On the roof of a pool cleaner's pump pod, one piece has to cover the central recess and give hold to a 3.5 mm tapping screw from below, which carries a light rotating gate inside the pod. The recess is 61.5 mm across; from its floor a 7.4 mm bore goes down 7 mm, and the screw enters through the bottom of that bore and ends 2 mm above the recess floor. An air hole in the roof begins 32 mm from the centre and must stay open; sun and chlorinated water act on the piece, of which 50,000 are made a year.

The screw that carries the gate can hold the cover as well, so no fastener shows on top. The disc is 61 mm across: it fits the recess with 0.25 mm all round and leaves the air hole free.

A 7 mm boss hangs 7 mm below the disc's seat and fills the bore in the roof, which centres it. Its 2.95 mm pilot is 10.8 mm deep and takes the screw's 9 mm with room for chips. There are 2.2 mm of plastic left above the hole, so it stays closed at the top. Water still reaches it from below, as the pod is flooded and nothing seals the screw, so the screw is of 316 stainless steel.

The piece is moulded in ASA for the sun. The top is 2.6 mm thick, on a rim wall of 2.2 mm that carries it 6 mm above the seat. A small step runs round the edge.

The part in CadQuery (millimetres):

```python
"""Top disc, drawn at its working height: Z is up from the pool floor, and the recess floor is at z = 174."""

from math import radians, tan
import cadquery as cq

DRAFT = 1
FINE_DRAFT = 0.6
PILOT_D = 2.95
BOSS_D = 7.4
DISC_R, DISC_SEAT_Z, TOP_Z = 30.5, 174, 180
DISC_BOSS_Z = 167


def turned(*points):
    """A profile of (r, z) revolved about Z."""
    return cq.Workplane("XZ").polyline(points).close().revolve(360, (0, 0, 0), (0, 1, 0))


def post(d, z0, z1, angle=DRAFT):
    """A round post or core pin of diameter d at z0, narrowing toward z1."""
    return turned((0, z0), (d / 2, z0), (d / 2 - abs(z1 - z0) * tan(radians(angle)), z1), (0, z1))


def pilot(mouth, floor):
    """The cored hole for a tapping screw."""
    return post(PILOT_D, mouth, floor, FINE_DRAFT)


ledge, under = TOP_Z - 0.8, TOP_Z - 2.6
disc = (
    turned((DISC_R - 2.2, DISC_SEAT_Z), (DISC_R, DISC_SEAT_Z), (DISC_R, DISC_SEAT_Z + 1.5), (DISC_R - 0.3, ledge - 0.6), (DISC_R - 0.9, ledge), (DISC_R - 3.2, ledge),
           (DISC_R - 4.2, TOP_Z), (0, TOP_Z), (0, under), (DISC_R - 2.4, under))
    .union(post(BOSS_D - 0.4, DISC_BOSS_Z, under, -DRAFT))
    .cut(pilot(DISC_BOSS_Z, under + 0.4))
)

result = disc
```
